A drone's cast landing strut ends in an oval tip about 12 x 7 mm, 11 mm above the ground at its middle and about 7 mm at the lowest edge of its slanting end face, leaning about 25° from upright along the aircraft, and it needs a foot that spreads the load on grass and tarmac. A 1.5 mm rubber sole goes beneath the foot, and a 2 mm cross pin, 14 mm long, passes through the strut 15 mm above the ground. Landing presses with 365 N; two feet of this hand go on each aircraft, so 80 a year.

The strut enters at a slant and changes section as it goes, so its socket cannot be drilled or milled simply. Sintering in PA12 gives the socket its true shape with no tool, and the nylon takes knocks.

The base is an ellipse of 57 x 26 mm, 3 mm thick. Over its 1,164 mm² the landing's 365 N comes to 0.31 MPa. From there the foot narrows to an ankle 22 x 15 mm at 23 mm above the ground, enough height to surround the strut above and below the pin.

The socket is about 0.3 mm larger all round than the strut at the tip and opens a little upward, which leaves room for adhesive. More than 5 mm of nylon remains under the tip, so the strut cannot punch through to the sole. The 2.2 mm cross hole lets the pin pass freely and find its tight hole in the strut.

The model, in CadQuery:

```python
"""Foot A."""

import math
import cadquery as cq

LEG = [(140, 9, 173, 13, 11), (140, 24, 172.5, 14.5, 12), (140, 44, 172, 14.5, 11.5), (143, 85, 168, 13.5, 8.5), (146, 128, 155, 13.5, 7.5),
       (148, 165, 138, 13.5, 7.5), (153, 191, 123, 13.5, 7.5), (169, 201, 106, 13, 7.5), (208, 212, 68, 11.5, 6.5), (238, 218, 40, 8.5, 5.4),
       (247, 219, 28, 7, 4.8), (251, 220, 19.5, 6.5, 4.6), (255, 221, 11, 6, 4.4)]
LEG_AXIS, LEG_PULL = (0.4, 0.68, -0.61), (0, 0.61, 0.68)
FOOT_AT, FOOT, SOLE_T, ANKLE_Z, FOOT_PIN_Z = (253, 221), (57, 26, 3), 1.5, 23, 15


def loop(points):
    edge = cq.Edge.makeSpline([cq.Vector(*p) for p in points], periodic=True, parameters=list(range(len(points) + 1)))
    return cq.Wire.assembleEdges([edge])


LEG_PLANE = cq.Plane(origin=LEG[0][:3], xDir=LEG_AXIS, normal=LEG_PULL)


def leg_section(row, grow=0):
    x, y, z = LEG_PLANE.toLocalCoords(cq.Vector(*row[:3])).toTuple()
    chord, thick = row[3:]
    return loop([(x, y + (chord + grow) * math.sin(k * math.pi / 6), z - (thick + grow) * math.cos(k * math.pi / 6)) for k in range(12)])


FOOT_PIN = (LEG[-1][0] - 2, LEG[-1][1] - 0.5, FOOT_PIN_Z)


def make_foot_a():
    to_foot = (-FOOT_AT[0], -FOOT_AT[1], 0)
    sole = cq.Workplane("XY", origin=(0, 0, SOLE_T)).ellipse(FOOT[0] / 2, FOOT[1] / 2).extrude(FOOT[2])
    ankle = (
        cq.Workplane("XY", origin=(0, -0.5, SOLE_T + FOOT[2]))
        .ellipse(34 / 2, 19 / 2)
        .workplane(offset=14 - SOLE_T - FOOT[2])
        .center(-1, 0)
        .ellipse(27 / 2, 17 / 2)
        .workplane(offset=ANKLE_Z - 14)
        .center(-2.5, 0)
        .ellipse(22 / 2, 15 / 2)
        .loft()
    )
    socket = cq.Solid.makeLoft([leg_section(LEG[-3], 0.8), leg_section(LEG[-1], 0.3)], True)
    socket = cq.Workplane(obj=socket.moved(cq.Location(LEG_PLANE))).translate(to_foot)
    pin = cq.Workplane("XZ", origin=FOOT_PIN).circle(2.2 / 2).extrude(12, both=True).translate(to_foot)
    return sole.union(ankle).cut(socket).cut(pin)


result = make_foot_a()
```
